In a stepper motor, eight winding ends must be joined to eight flying leads of 1.5 mm diameter, at up to 3.5 A each. The joining part lies on an insulator's rim, 38.7 mm from axis to its eight flats, with eight 1.6 mm pegs for staking at 39.8 mm radius, 22.5° either side of each coil's centre line. Angles count from the lead exit, where one coil is centred; the others follow every 45°. Winding ends rise in pairs at 112.5° and 157.5° on both sides. The end turns are rounded at their flanks and reach to 0.3 mm below the rim. A bearing hub of 25.5 mm radius passes through the middle, and 5.8 mm is free above the rim. A 50 N pull on the leads must not reach the solder. 5,000 a year, at up to 125 °C.

A ring of 1.2 mm FR4 does the joining and also covers the end turns. It has the rim's eight-sided outline, a 52.4 mm hole for the hub and eight 1.8 mm holes for the pegs.

Each winding end comes straight up through its own 1 mm hole, at 31 or 34 mm radius. The leads' holes lie at 61° and 74° on both sides, over the lane between two coils. The end turns round away there, so at least 2 mm is free below the board for the solder joints.

For the pull, two pairs of slots, 4 × 1.2 mm, lie 22.5° either side of the exit. A cable tie through each pair holds four leads flat in two layers. The force then runs through the board into eight pegs, 50 / (8 × 2.0) = 3 MPa, while the leads behind the ties stay slack. Etching, drilling, plating and routing suit the volume.

Bare FR4 would join nothing. Eight tracks, 2 mm wide in 35 µm copper for 3.5 A, run on the upper face, away from the rim and the end turns: from the holes at 112.5° to those at 74° and from 157.5° to 61° on each side. The long tracks pass inside and outside the short ones. They keep 0.6 mm apart, enough for the drive's 75 V, and at least 1.1 mm from the board's edges. The leads are soldered below the board and the winding ends above it, so these sixteen holes are plated through, to 1 mm finished, with 2 mm lands below.

The model, in FreeCAD:

```python
"""Connection board. Joins the eight winding ends to the eight leads, and covers the rear end turns. The leads leave along +x."""

from math import cos, radians, sin
import FreeCAD as App
import Part
from FreeCAD import Vector

POLES = 8
POLE_PITCH = 360 / POLES
INSULATOR_OUT, INSULATOR_R = 38.7, 3  # axis to its outer flats
INSULATOR_HOLE = 52.4
PEG_AT = 39.8
BOARD_T = 1.2
PEG_HOLE = 1.8
PAD_HOLE, PADS_AT = 1, (31, 34)  # one radius for each strand
LANE_ANGLE, PAD_SPREAD = 1.5 * POLE_PITCH, 6.5  # the leads' solder joints hang in the lane between two coils, clear of the end turns
LEAD_PAD_ANGLES = (LANE_ANGLE - PAD_SPREAD, LANE_ANGLE + PAD_SPREAD)  # for the lower and the upper pair of a bundle
LEAD_D = 1.5
BUNDLE_AT, BUNDLE_ANGLE = 32.5, POLE_PITCH / 2  # where four leads are tied to the board, on each side of the exit
STRAP_T = 1
STRAP_BITE = 0.1
STRAP_SLOT_L, STRAP_SLOT_W = 4, 1.2
COPPER_T, TRACK_W, TRACK_GAP = 0.035, 2, 0.6  # the pads' holes are plated through; PAD_HOLE is their finished size
TRACK_TURN = 2  # degrees of copper to each side of a hole: at least half a track's width
POLE_ANGLES = [k * POLE_PITCH for k in range(POLES)]
SLOT_ANGLES = [a + POLE_PITCH / 2 for a in POLE_ANGLES]
PHASES = {"A": (180, 270, 360, 450), "B": (225, 315, 405, 495)}  # poles in the order of winding
ENDS = {"B_START": (PHASES["B"][0], -1, 1), "A_START": (PHASES["A"][0], -1, 0), "B_FINISH": (PHASES["B"][-1], 1, 0), "A_FINISH": (PHASES["A"][-1], 1, 1)}


def polar(r, angle, z=0):
    return Vector(r * cos(radians(angle)), r * sin(radians(angle)), z)


def strand_pads(z=0):
    """The board's holes for the eight winding ends: two strands, beside the first and last pole of each phase."""
    return [polar(r, pole + POLE_PITCH / 2, z) for pole, _, _ in ENDS.values() for r in PADS_AT]


def lead_pads(z=0):
    return [polar(r, side * LEAD_PAD_ANGLES[layer], z) for _, side, layer in ENDS.values() for r in PADS_AT]


def strap_slots():
    r, y = STRAP_SLOT_W / 2, (STRAP_SLOT_L - STRAP_SLOT_W) / 2
    outline = Part.Wire([
        Part.LineSegment(Vector(r, -y, 0), Vector(r, y, 0)).toShape(),
        Part.Arc(Vector(r, y, 0), Vector(0, y + r, 0), Vector(-r, y, 0)).toShape(),
        Part.LineSegment(Vector(-r, y, 0), Vector(-r, -y, 0)).toShape(),
        Part.Arc(Vector(-r, -y, 0), Vector(0, -y - r, 0), Vector(r, -y, 0)).toShape(),
    ])
    slot = Part.Face(outline).extrude(Vector(0, 0, BOARD_T + 2))
    slots = []
    for bundle_side in (-1, 1):
        for side in (-1, 1):
            at = BUNDLE_AT + side * (LEAD_D - STRAP_BITE + STRAP_T / 2)
            placed = slot.translated(Vector(at, 0, -1))
            slots.append(placed.rotated(Vector(0, 0, 0), Vector(0, 0, 1), bundle_side * BUNDLE_ANGLE))
    return slots


def octagon(apothem, corner_r):
    corners = [polar(apothem / cos(radians(POLE_PITCH / 2)), a) for a in SLOT_ANGLES]
    prism = Part.Face(Part.makePolygon(corners + corners[:1])).extrude(Vector(0, 0, BOARD_T))
    return prism.makeFillet(corner_r, [e for e in prism.Edges if e.BoundBox.ZLength > BOARD_T / 2])


def arc_piece(r0, r1, a, b):
    """A piece of copper on the upper face, between two radii and two angles."""
    z, middle = BOARD_T, (a + b) / 2
    outline = Part.Wire([
        Part.Arc(polar(r0, a, z), polar(r0, middle, z), polar(r0, b, z)).toShape(),
        Part.LineSegment(polar(r0, b, z), polar(r1, b, z)).toShape(),
        Part.Arc(polar(r1, b, z), polar(r1, middle, z), polar(r1, a, z)).toShape(),
        Part.LineSegment(polar(r1, a, z), polar(r0, a, z)).toShape(),
    ])
    return Part.Face(outline).extrude(Vector(0, 0, COPPER_T))


def tracks():
    """The copper on the upper face. On each side, two long tracks pass inside and outside two short ones."""
    inner, outer = PADS_AT
    near, beside = TRACK_W / 2, TRACK_W / 2 + TRACK_GAP
    far = beside + TRACK_W
    long_from, short_from = LEAD_PAD_ANGLES
    short_to, long_to = 2.5 * POLE_PITCH, 3.5 * POLE_PITCH
    copper = []
    for side in (-1, 1):
        start, end = side * (long_from - TRACK_TURN), side * (long_to + TRACK_TURN)
        gap = arc_piece(inner - beside, outer + beside, side * (long_from + TRACK_TURN), side * (long_to - TRACK_TURN))
        copper.append(arc_piece(inner - far, inner + near, start, end).cut(gap))
        copper.append(arc_piece(outer - near, outer + far, start, end).cut(gap))
        start, end = side * (short_from - TRACK_TURN), side * (short_to + TRACK_TURN)
        copper.append(arc_piece(inner - near, inner + near, start, end))
        copper.append(arc_piece(outer - near, outer + near, start, end))
    return copper


board = octagon(INSULATOR_OUT, INSULATOR_R).multiFuse(tracks())

holes = [Part.makeCylinder(INSULATOR_HOLE / 2, BOARD_T + 2, Vector(0, 0, -1))]
holes += [Part.makeCylinder(PEG_HOLE / 2, BOARD_T + 2, polar(PEG_AT, a, -1)) for a in SLOT_ANGLES]
holes += [Part.makeCylinder(PAD_HOLE / 2, BOARD_T + 2, p) for p in lead_pads(-1) + strand_pads(-1)]
holes += strap_slots()
board = board.cut(holes)

# Lands on the underside, where the leads are soldered
lands = []
for p in lead_pads(-COPPER_T) + strand_pads(-COPPER_T):
    land = Part.makeCylinder(TRACK_W / 2, COPPER_T, p)
    lands.append(land.cut(Part.makeCylinder(PAD_HOLE / 2, COPPER_T, p)))
board = board.multiFuse(lands)

result = board
Part.show(result)
```
